Please design the sloping plate that closes the underside of a tracked mower's chassis behind its flat floor. It keeps stumps off the cooler and fan when the machine backs up.

Datum: the top rear edge of the chassis floor, on the centreline.
- The floor is 6 mm thick and flat to 286 mm each side; beyond that it bends up into the side walls.
- The side walls' inner faces stand 294 mm each side.
- The upper face has to climb rearward from the datum to a point 310 behind and 115 above.
- The bumper's lower lip lies 316 behind and 93 above. Don't touch it.
- A 15 mm tow plate is welded underneath on the centreline, along 90 mm that starts 20 mm from the rear end. It can pull rearward with 17 kN. Its eye's centre lies 362 behind and 55 above, and it is welded to the bumper's lip too.

Mud, stones and wet grass. 60 a year.

The slope fixes the length: the root of 310² + 115² is 331 mm. The plate is 588 wide, so it meets both walls and can be welded along them.

At the front it narrows to 560 over the first 30 mm. Its front edge then meets the flat part of the chassis floor, 6 mm clear of where each bend begins.

I use 6 mm S235, the same thickness as the floor it is welded to. If the tow plate's weld took the whole 17 kN, shear in the plate beside it would be 17,000 / (2 x 90 x 6) = 16 MPa. Bending is what counts. The plate slopes, so 17,000 x 115 / 331 = 5,900 N pulls square to it, midway between the walls. Even if its whole length shared that, bending would be 5,900 x 588 / 8 / (331 x 6² / 6) = 218 MPa, and S235 yields at 235. Only 90 mm is welded, and the eye hangs 32 mm below the weld's middle, which adds 17,000 x 32 / 90 = 6,000 N at the weld's front end.

So the plate alone would bend for good under a full pull. That is why a 50 x 20 flat bar of S235 stands on edge across its upper face, 110 mm from the rear end, where the tow plate's weld ends. The bar is welded to the plate and to both walls, with its lower corners cut off 15 mm to let water past. It takes 5,900 / 2 + 6,000 = 9,000 N. The 6 mm walls are too thin to hold its ends stiff, so that bends the bar alone to 9,000 x 588 / 4 / (20 x 50² / 6) = 159 MPa, and S235 yields at 225 when it is 20 thick. The weld's rear end pushes up instead, with 6,000 - 5,900 / 2 = 3,000 N, and the bumper's lip just behind it takes that.

The plate is one flat laser-cut blank without holes or folds, and the bar is cut from flat stock. Both are powder-coated together with the chassis.

The model, in CadQuery:

```python
"""Rear floor, drawn flat: x runs up the slope from the middle of the front edge, and z up. The brief's datum is at z = 3, on the upper face."""

import math
import cadquery as cq

BEAM_Z = 202
SLEEVE = 110
TUB_T = 6
TUB_Y = 300
TUB_BACK = 330
FLOOR = BEAM_Z + SLEEVE / 2
TUB_IN = TUB_Y - TUB_T
FLOOR_TOP = FLOOR + TUB_T
TAIL = (20, 378)  # where the rising rear floor ends
BAR = (50, 20)  # height and thickness of the cross bar, which takes the tow plate's pull to the walls
BAR_AT = 110  # from the rear end to the bar's middle, over the front end of the tow plate's weld
BAR_CORNER = 15  # cut off the bar's lower corners, to let water past

length = math.dist((TUB_BACK, FLOOR_TOP), TAIL)

plate = (
    cq.Workplane("XY")
    .polyline([(0, 14 - TUB_IN), (30, -TUB_IN), (length, -TUB_IN), (length, TUB_IN), (30, TUB_IN), (0, TUB_IN - 14)])
    .close()
    .extrude(TUB_T / 2, both=True)
)
half = [(TUB_IN - BAR_CORNER, TUB_T / 2), (TUB_IN, TUB_T / 2 + BAR_CORNER), (TUB_IN, TUB_T / 2 + BAR[0])]  # the bar's (y, z) corners on one side

bar = (
    cq.Workplane("YZ")
    .workplane(offset=length - BAR_AT)
    .polyline(half + [(-y, z) for y, z in reversed(half)])
    .close()
    .extrude(BAR[1] / 2, both=True)
)

result = plate.union(bar)
```
